A stepper motor's two bearings need a steady axial preload, set from outside once the motor is closed. This ring does it; 1,000 a year.

It screws into the aluminium rear cap, thread M9 x 0.5. Depths are from the cap's inner face: thread from 4.72 to 7.7, where the cap ends. The ring presses on a wave washer, 8.8 outside and 7 inside, at depth 4.22. Tolerances may move that by up to 0.5. The washer gives 30 N at 0.22 high and is flat at 0.20. The shaft, 4 across and turning, ends at depth 4.5.

The fitter runs the ring in with 0.08 N m until the washer is flat, then eases it. In a stall it carries 56 N. It should not stand out of the cap when set at nominal depth.

Setting accuracy comes from the thread: 15 degrees back on a 0.5 pitch is 0.02 mm, just what the washer needs to rise from flat to 0.22 and give its 30 N.

A length of 3 reaches from 4.22 to 7.22, so 2.5 mm lie in the thread, 2.2 of them ahead of the end chamfer, and the ring lies 0.48 inside the cap. The 6 mm bore leaves 1 mm around the shaft's end. The face, 6 to 8.4 across, backs 0.7 of the washer's 0.9 mm width.

A slot 1.5 wide and 0.6 deep across the back takes a forked driver. At 0.08 N m each side sees 80 / 7.5 = 11 N, under 15 MPa on its flank.

C360 brass turns cleanly and runs in an aluminium thread without seizing. Bearing face and thread are cut in one chucking so that the ring presses squarely; the slot is milled last. Thread locker keeps the setting.

The part in FreeCAD (millimetres):

```python
"""Preload nut. Threaded outside; z = 0 bears on the wave washer."""

import FreeCAD as App
import Part
from FreeCAD import Vector

LEAD_IN = 0.3  # chamfer on the outer edge of each end
LOCK_THREAD, LOCK_L, LOCK_BORE_D, LOCK_SLOT_W, LOCK_SLOT = 9, 3, 6, 1.5, 0.6


def end_edges(part, *ends):
    """The outlines of the lowest (0) and highest (-1) face."""
    faces = sorted(part.Faces, key=lambda face: face.CenterOfMass.z)
    return [edge for end in ends for edge in faces[end].OuterWire.Edges]


nut = Part.makeCylinder(LOCK_THREAD / 2, LOCK_L)
nut = nut.makeChamfer(LEAD_IN, end_edges(nut, 0, -1))
nut = nut.cut(Part.makeCylinder(LOCK_BORE_D / 2, LOCK_L))
# the slot's cutter runs out past the thread and above the face
slot = Part.makeBox(
    2 * LOCK_THREAD,
    LOCK_SLOT_W,
    2 * LOCK_SLOT,
    Vector(-LOCK_THREAD, -LOCK_SLOT_W / 2, LOCK_L - LOCK_SLOT),
)
nut = nut.cut(slot)

result = nut
Part.show(result)
```
